- Catches the motor shaft of a robot wrist joint when power fails: a spring pushes a pin into this part's path.
- Shaft: 17 mm, turning freely in it, up to 3,030 rpm.
- It is clamped between two friction linings, 17.2 mm inside and 23 mm outside, pressed with 38 N. It slips at 0.31 N m, so that the gear is spared.
- Pin: 5 mm across, parallel to the shaft, 22 mm from its axis.
- The joint turns 1/101 as fast as the shaft and may move no more than 1° before it is caught.
- Room: a 50 mm bore round the shaft.
- It must survive strikes at full speed, either way round.
- Dry, closed space. 9,000 a year.

The pin must find a gap soon, yet meet something that can take a blow. Four arms give a pitch of 90°, which is 90/101 = 0.9° at the joint. More arms would catch sooner but leave less room for the pin to drop in.

That keeps within 1° only when the joint is at rest or slow. The pin weighs 5.4 g, its spring pushes with 0.5 N and its tip waits 1.4 mm above the star, so it drops for √(2 × 0.0014 × 0.0054 / 0.5) = 0.0055 s. At full speed, 180°/s, the joint turns 1° in that time and about 1.9° in all: the star as drawn misses the limit by 0.9°. More arms don't mend this, as the drop alone takes the whole 1°. Nor do arms cranked up to 0.4 mm below the pin: it then drops in √(2 × 0.0004 × 0.0054 / 0.5) = 0.0029 s, or 0.53° of the joint, which leaves 0.47° for the pitch and so asks for eight arms. At 22 mm from the axis these leave the pin 17.3 - 5 - 2.6 = 9.7 mm, which pass at 7 m/s in 0.0014 s. A pin that has landed on an arm falls only 0.1 mm in that time, less than the 0.3 mm chamfer on its tip, so the next arm would throw it back. To keep the 1° with this star, the joint's speed must be limited to (1 - 0.89) / 0.0055 = 20°/s, and to less by what the solenoid's coil takes to let go of the pin. That is at most 20 × 101 / 6 = 340 rpm at the shaft, so it misses the 3,030 rpm: with this pin the joint can't have both. The lead engineer must choose before the star is made: a joint held below 20°/s, one that moves 1.9° and more at full speed, or a quicker pin with a stronger solenoid and a new star. With these four arms such a pin would have only 0.11 / 180 = 0.0006 s to drop, which takes a spring of 2 × 0.0014 × 0.0054 / 0.0006² = 42 N. With six arms it has (1 - 60 / 101) / 180 = 0.00226 s, which takes at least 3 N, six times the present spring.

I stamp it from 1 mm spring steel and harden it. The shaft goes on slipping between the linings, so the arm is hit mainly by the star's own small inertia, and it springs.

The arms taper from 5 mm at the root to 2 mm at the tip, with 6 mm root radii to spread the blow. They end 24.5 mm from the axis: they span the pin's whole width, though it touches them on one line only, and 0.5 mm stays free in the bore. The steady slip load is 0.31 / 0.022 = 14 N, only about 33 MPa near the root. The strike sets the strength and is to be tested.

The 17.2 mm bore runs free on the shaft, and the hub is as wide as the linings.

The part in build123d (millimetres):

```python
"""Small brake star."""

from math import acos, atan2, cos, degrees, hypot, pi, radians, sin
from types import SimpleNamespace
from build123d import *

BEARING_PLAY = 0.012
END_PLAY = 0.3
LIP = 3
NOSE_STEP = 1.7
GASKET_T, GASKET_SQUEEZE = 2, 0.65  # closed-cell foam
SLEEVE_WALL = 3.2
MAGNET_OVERHANG = 2
STAR_T, STAR_ARMS, STAR_TIP_W = 1, 4, 2
LINING_T = 1
PRESSURE_T = 1
SHIM_T = 0.5
TAIL_L = 8
CLUTCH_TO_PLATE = 9.5
LINE_PITCH = 0.08
BOSS_H = 7
BOARD_T = 1.6
BOARD_STANDOFF = 10
LINER_PROUD = 0.5
PIN_D = 5


def module(**sizes):
    """A module's sizes, with the levels that follow from its stack of parts."""
    s = SimpleNamespace(**sizes)
    s.spigot_r = s.r - LIP
    s.nose_r = s.r - NOSE_STEP
    s.seat_z = s.gear_z + s.gear_len
    s.floor_z = s.seat_z + s.web
    s.stator_z = s.floor_z + 1 + s.coil_h
    s.rotor_top = s.stator_z + s.stack + MAGNET_OVERHANG
    s.clutch_z = s.rotor_top + s.shoulder_h
    s.star_z = s.clutch_z + LINING_T
    s.pressure_z = s.star_z + STAR_T + LINING_T
    s.thrust_z = s.clutch_z - PRESSURE_T
    s.spring_z = s.thrust_z - s.spring_h
    s.shim_z = s.spring_z - SHIM_T
    s.flat_z = s.thrust_z - s.spring_h / 2
    s.tail_z = s.clutch_z + TAIL_L
    s.plate_z = s.clutch_z + CLUTCH_TO_PLATE
    s.board_z = s.plate_z + BOSS_H
    s.parts_z = s.board_z + BOARD_T
    s.guard_z = s.parts_z + BOARD_STANDOFF
    s.axle_top = s.guard_z - 2 * LINER_PROUD
    s.front_z = s.gear_z - s.bearing[2] - END_PLAY
    s.hub_z = s.front_z - 0.5
    s.clip_z = s.pressure_z + PRESSURE_T
    s.code_r = s.code_lines * LINE_PITCH / (2 * pi)
    s.sleeve_r = s.stator_r + SLEEVE_WALL
    s.bearing_seat_r = s.bearing[1] / 2 + BEARING_PLAY
    s.lip_r = s.bearing[1] / 2 - 1.5
    s.coil_r = s.stator_r - s.stator_rim + 1
    s.lead_r = s.sleeve_r + 2.4
    s.board_r = s.spigot_r - 0.6
    s.race_r = s.bearing[0] / 2 + 0.16 * (s.bearing[1] - s.bearing[0])
    s.axle_r = s.axle_bearing[0] / 2
    s.axle_seat_r = (s.axle_bearing[1] - 0.016) / 2  # N7
    s.seam_angles = [side + a for side in (90, 270) for a in s.seam_spread]
    s.gear_angles = [(k + 0.5) * 360 / s.gear_screws for k in range(s.gear_screws)]
    s.port_plane = Plane((s.port, 0, s.axis), x_dir=(0, 0, 1), z_dir=(1, 0, 0))
    s.rim_plane = Plane(Pos(0, 0, s.axis + s.rim) * Rot(0, -s.rim_slant, 0))
    s.cap_plane = s.rim_plane.offset(GASKET_T - GASKET_SQUEEZE)
    return s


SMALL = module(
    name="Small", r=37.5, axis=53, port=41.65, blend=6, seam=8, rim=26.5, rim_slant=19,
    cap_top=57, cap_slant=0, crown=1, cap_edge=7, cap_rib=0.4, cap_screw_r=30, cap_posts={60: 20, 180: 20, 300: 20},
    m=3, seam_r=30, seam_spread=(-45, -15, 15, 45), seam_screw=14, seam_thread=6.8, keyhole=6.8, twist=12, port_bore=25,
    gear_size=14, rated=11, peak=28, gear_r=35, gear_z=6.5, gear_len=23.5, ring_len=15, hat_t=2.5,
    spline_r=25, spline_len=7, tooth_r=17.6, wave_bore=7, roller=2.8,
    gear_screws=8, gear_screw_r=32, gear_screw=22, gear_thread=7.8, out_screw_r=22, out_screw=12, out_seat=-0.5,
    seat_seal=(55, 1), flange_seal=(36, 1), seal_groove=(1.5, 0.8),
    bearing=(17, 26, 5), axle_bearing=(12, 21, 5), axle_bore=5, web=7, pocket=17, sill_h=2.5,
    stator_r=25, stack=8, coil_h=4, stator_rim=1.6, gap_r=17.5, rotor_bore=13, motor_torque=0.25, torque_constant=0.09,
    shaft_grip=0.012, shoulder_h=3, tail_r=8.5, star_root=(12.2, 2.5, 6), pin_r=22, circlip=(16.2, 1, 2.3),
    wave_spring=(17.6, 23, 0.2, 3.3, 38), spring_h=2, lining_r=11.5, tongues=(3, 29.5),
    code_lines=1300, ring_r=15, posts=(80, 160, 280), solenoid_at=210, leads_at=240, reader_at=55, ring_reader_at=90,
    wire_z=98, motor_lead=("AWG22 {} silicone", 2, 60),
    bridge=(17.5, 270, 15, 10),
    sockets={"port power": (27, 30), "port data": (26, -25), "axle power": (26, 84), "axle data": (19, 112), "motor": (29.3, 270), "brake": (26.5, 160)},
    power_pins=(1, 2),
    tails={"port power": 32, "port data": 36, "axle power": 40, "axle data": 42, "brake": 26},
)


def polar(r, angle, z=0):
    return (r * cos(radians(angle)), r * sin(radians(angle)), z)


def both_sides(side, angle):
    """Corners and their mirror images about a ray."""
    corners = [(x, -y, radius) for x, y, radius in side] + side[::-1]
    return [(*tuple(Vector(x, y).rotate(Axis.Z, angle))[:2], radius) for x, y, radius in corners]


def rounded_outline(corners):
    with BuildSketch() as sketch:
        Polygon(*[c[:2] for c in corners], align=None)
        for x, y, radius in corners:
            if radius:
                fillet(sketch.vertices().sort_by_distance((x, y, 0))[0], radius)
    return sketch.sketch


def star_outline(s):
    """Arms and hub spring, and share the strike through wide root radii."""
    x, y, _ = s.star_root
    between = 180 / STAR_ARMS
    hub_arc = between - degrees(atan2(y, x) + acos(s.lining_r / hypot(x, y)))
    arm, corner_r = [s.star_root, (s.pin_r + PIN_D / 2, STAR_TIP_W / 2, 0.8)], s.lining_r / cos(radians(hub_arc))
    return [corner for a in range(0, 360, 360 // STAR_ARMS) for corner in (*both_sides(arm, a), (*polar(corner_r, a + between)[:2], s.lining_r))]


def star_bore(s):
    return 2 * s.tail_r + 0.2


s = SMALL

with BuildPart() as star:
    extrude(rounded_outline(star_outline(s)), STAR_T)
    Hole(star_bore(s) / 2)

result = star.part
```
